Below the removable end panels of a rover's body, a strip of the hull's rim would stay exposed; this trim covers it at the front and at the rear, so 50 are needed a year. With x from the middle and z from the ground, the end face lies at y = 292 mm and is flat to x = ±222, where the body turns back by 49°. The panel above starts at z = 200 and the rim's underside is at z = 179. The rim's upright lip, on which the trim lies, is 2 mm further in, at y = 290, and has M4 threads at z = 191 and x = 0, ±144 and ±212. Track plates stand at x = ±243. Stones and mud hit it, but it carries no load.

This is a cover strip, so it should be light, easy to replace and the same at both ends. I cut it from 2 mm 5052-H32 with the laser, bend it twice and powder coat it.

It runs from z = 180 to 199.5. The 0.5 mm gap under the panel lets either one come off without the other. The two wings turn back by 49° to follow the body and end at x = ±236, which leaves 7 mm to the track plates.

Five 4.5 mm holes match the rim's threads. The outer pair sits 10 mm from the bends, so the ends cannot rattle or catch on grass. The hole pattern is symmetric about the middle, so one part turned by half a turn serves the other end.

The part in CadQuery (millimetres):

```python
"""Band, drawn at the front end: y runs from the body's middle toward the tail, so the outside lies at y = -292."""

import math
import cadquery as cq

SHEET_T = 2
SHEET_BEND = 2
SHELL_X = 240
SHELL_Y = 292
BAND_Z = 180
SEAM_Z = 200
NOSE_X, SIDE_Y, BAND_END_X = 222, 271, 236
CLEARANCE = {2: 2.4, 2.5: 2.9, 3: 3.4, 4: 4.5, 5: 5.5, 6: 6.6, 8: 9, 12: 13.5}

BAND_SCREWS = [(x, 191) for x in (-212, -144, 0, 144, 212)]

angle = math.atan2(SHELL_Y - SIDE_Y, SHELL_X - NOSE_X)
end_y = -SHELL_Y + (BAND_END_X - NOSE_X) * math.tan(angle)
inside_y = -SHELL_Y + SHEET_T

# The right half of the section, as if the bends were sharp
half = [
    (NOSE_X, -SHELL_Y),
    (BAND_END_X, end_y),
    (BAND_END_X - SHEET_T * math.sin(angle), end_y + SHEET_T * math.cos(angle)),
    (NOSE_X - SHEET_T * math.tan(angle / 2), inside_y),
]

strip = (
    cq.Workplane("XY", origin=(0, 0, BAND_Z))
    .polyline(half + [(-x, y) for x, y in reversed(half)])
    .close()
    .extrude(SEAM_Z - 0.5 - BAND_Z)
)

# Bends: inside, then outside
strip = (
    strip.edges("|Z")
    .filter(lambda e: abs(e.Center().y - inside_y) < 1e-3)
    .fillet(SHEET_BEND)
)
strip = (
    strip.edges("|Z")
    .filter(lambda e: abs(e.Center().y + SHELL_Y) < 1e-3)
    .fillet(SHEET_BEND + SHEET_T)
)

result = (
    strip.copyWorkplane(cq.Workplane("XZ", origin=(0, -SHELL_Y, 0)))
    .pushPoints(BAND_SCREWS)
    .hole(CLEARANCE[4], SHEET_T)
)
```
